A tunnel inspection robot draws air to its gas sensor through a slot in the flat underside of its body. Splashes from below must not reach the slot, and air must still get in freely.

- Datum: middle of the slot, on the underside. The slot is 36 mm long and 10 mm wide, with round ends.
- The floor is 3 mm sheet. It has 4.5 mm holes 28 mm to each side along the slot's length. Behind them the sensor module has M4 threads.
- The robot's camera yoke sweeps past 16 mm below the floor.
- Open area for air: at least 270 mm² all the way in.
- Damp, dusty air; occasional knocks in handling.
- 60 a year.

The piece is a small bridge under the slot, milled from acetal, which doesn't corrode and takes knocks. It is 72 x 22 mm with round ends and 11 mm high, so it stays 5 mm clear of the yoke.

Its plate stands 7 mm below the floor on two feet. The opening between them is 42 mm long and so clears the slot's 36. It is open on both long sides and split by a 4 mm rib, which bears on the floor and props the plate. That leaves four mouths of 19 x 7 mm, 532 mm² in all. The rib also crosses the slot and leaves about 300 mm² of it open. The plate overlaps the slot by 6 mm on each side, so a splash rising more steeply than about 50° hits plate or floor and not the slot.

One M4 countersunk screw through each foot passes the floor into the module, so the same two screws hold both.

The part in FreeCAD (millimetres):

```python
"""Gas baffle. Keeps splashes out of the gas intake; air passes between its two feet, on both sides of a rib."""

import FreeCAD as App
import Part
from FreeCAD import Vector

CLEAR = {2: 2.4, 3: 3.4, 4: 4.5, 5: 5.5, 6: 6.6, 8: 9, 10: 11, 12: 13.5}
SUNK = {3: 6.8, 4: 9, 5: 11.3}  # countersinks for ISO 10642


def both_sides(points):
    return [(side * x, y) for side in (-1, 1) for x, y in points]


BAFFLE_L, BAFFLE_W, BAFFLE_H, BAFFLE_GAP, BAFFLE_MOUTH, BAFFLE_RIB, BAFFLE_PITCH = 72, 22, 11, 7, 42, 4, 56
GAS_SCREWS = both_sides([(BAFFLE_PITCH / 2, 0)])


def slot(length, width, z):
    x, y = (length - width) / 2, width / 2
    a, b, c, d = Vector(-x, -y, z), Vector(x, -y, z), Vector(x, y, z), Vector(-x, y, z)
    return Part.Face(Part.Wire([
        Part.LineSegment(a, b).toShape(),
        Part.Arc(b, Vector(length / 2, 0, z), c).toShape(),
        Part.LineSegment(c, d).toShape(),
        Part.Arc(d, Vector(-length / 2, 0, z), a).toShape(),
    ]))


baffle = slot(BAFFLE_L, BAFFLE_W, -BAFFLE_H).extrude(Vector(0, 0, BAFFLE_H))

gap_l = (BAFFLE_MOUTH - BAFFLE_RIB) / 2
for x, y in both_sides([((BAFFLE_MOUTH + BAFFLE_RIB) / 4, 0)]):
    corner = Vector(x - gap_l / 2, y - BAFFLE_W / 2, -BAFFLE_GAP)
    baffle = baffle.cut(Part.makeBox(gap_l, BAFFLE_W, BAFFLE_GAP, corner))

for x, y in GAS_SCREWS:
    base = Vector(x, y, -BAFFLE_H)
    baffle = baffle.cut(Part.makeCylinder(CLEAR[4] / 2, BAFFLE_H, base))
    baffle = baffle.cut(Part.makeCone(SUNK[4] / 2, CLEAR[4] / 2, (SUNK[4] - CLEAR[4]) / 2, base))

result = baffle.removeSplitter()
Part.show(result)
```
